Inside a robot's forearm a 25 mm tube turns the wrist, and a belt drives it through this pulley. Take the rear face of the tube's ball bearing as zero and measure backward: the pulley rests on the bearing's inner ring, which is 28.8 mm across, inside a 42 mm recess that is 7 mm deep. The tube ends at 21 mm. Its key is 5 mm wide, 12 long and 1.5 proud, centred at 7 mm. The belt, 5 mm round-tooth and 9 wide, has its middle at 21.5 mm and needs 22 teeth; the driving pulley guides its rear edge. A second tube of 17 mm runs through the first at its own speed, and its 17 × 26 × 5 mm bearing must be held from 22 to 27 mm. Peak torque is 3.3 N m, and 500 pulleys a year are wanted.

This pulley is also a bearing housing. The inner tube's bearing has to lie right under the belt, so the tooth end gets a 25.99 mm seat, 5 mm deep. Between that seat and the roots of the 22 grooves only 1.7 mm of wall remains, and for that I choose C45 steel. It is turned and bored, then grooved on the mill.

The rest of the bore is 25.02 mm and slides on the tube. The hub is 34 mm across, so it enters the 42 mm recess, and its last millimetre steps down to 28 mm to touch the inner ring only.

The keyway starts from the hub's end and must stop before the bearing seat, so it runs out in a 5.5 mm cross hole, with its middle 11.5 mm behind the ball bearing, and ends at that middle. The keyway is 5 mm wide: in a 4.8 mm hole the slotting tool would end in solid steel, by 0.1 mm on each side at the hole's middle and by 0.6 mm at 1.5 mm beyond it. Here it has 0.25 mm free on each side, and may overrun the middle by 1.1 mm. The key reaches 13 mm behind the ball bearing and the hole 14.25 mm, so the key's round end has room in it. Opposite the key an M4 set screw takes up the play. One 40 mm rim guides the belt's front edge, and the rear stays open so that the belt slides on.

CAD program (CadQuery, mm):

```python
"""Roll pulley. z = 0 is its toothed rear end; z runs forward, and the tube's ball bearing begins at z = 27."""

import math
import cadquery as cq

BELT_PITCH = 5
BELT_LAND = 0.57
GROOVE = 1.6, 2.2  # radius and depth
ARM_TEETH = 22
PULLEY_FACE = 11
ARM_PULLEY_RIM = 40
ARM_PULLEY_D = round(ARM_TEETH * BELT_PITCH / math.pi - 2 * BELT_LAND, 2)
HUB_D = 34
NOSE_D = 28
REAR_BORE = 25.99
BORE = 25.02
END = 27
EDGE = 0.3
KEY_WIDTH = 5
KEY_WAY = 1.7
ROLL_KEY = (25, -65)
ROLL_KEYWAY = 15.5, END  # it ends at the middle of its cross hole
HUB_SCREW = 4

# corners (radius, z) along the outside, then back along the inside, with the edges broken
profile = [
    (ARM_PULLEY_D / 2 - EDGE, 0),
    (ARM_PULLEY_D / 2, EDGE),
    (ARM_PULLEY_D / 2, PULLEY_FACE),
    (ARM_PULLEY_RIM / 2 - EDGE, PULLEY_FACE),
    (ARM_PULLEY_RIM / 2, PULLEY_FACE + EDGE),
    (ARM_PULLEY_RIM / 2, 12.5 - EDGE),
    (ARM_PULLEY_RIM / 2 - EDGE, 12.5),
    (HUB_D / 2, 12.5),
    (HUB_D / 2, 26 - EDGE),
    (HUB_D / 2 - EDGE, 26),
    (NOSE_D / 2, 26),
    (NOSE_D / 2, END - EDGE),
    (NOSE_D / 2 - EDGE, END),
    (BORE / 2 + EDGE, END),
    (BORE / 2, END - EDGE),
    (BORE / 2, 5),
    (REAR_BORE / 2, 5),
    (REAR_BORE / 2, EDGE),
    (REAR_BORE / 2 + EDGE, 0),
]
pulley = cq.Workplane("XZ").polyline(profile).close().revolve(360, (0, 0, 0), (0, 1, 0))

radius, depth = GROOVE
grooves = (
    cq.Workplane("XY")
    .polarArray(ARM_PULLEY_D / 2, 0, 360, ARM_TEETH)
    .slot2D(2 * depth, 2 * radius)
    .extrude(PULLEY_FACE)
)

start, end = ROLL_KEYWAY
keyway = (
    cq.Workplane("XY", origin=(0, 0, start))
    .box(ROLL_KEY[0] / 2 + KEY_WAY, KEY_WIDTH, end - start, centered=(False, True, False))
)

thread = cq.Workplane("YZ", origin=(-HUB_D / 2, 0, 16)).circle(HUB_SCREW / 2).extrude(5)

# The cross hole in which the blind keyway ends; it is wider than the slotting tool.
run_out = cq.Workplane("YZ", origin=(HUB_D / 2, 0, start)).circle((KEY_WIDTH + 0.5) / 2).extrude(-7)

result = pulley.cut(grooves).cut(keyway).cut(thread).cut(run_out)
```
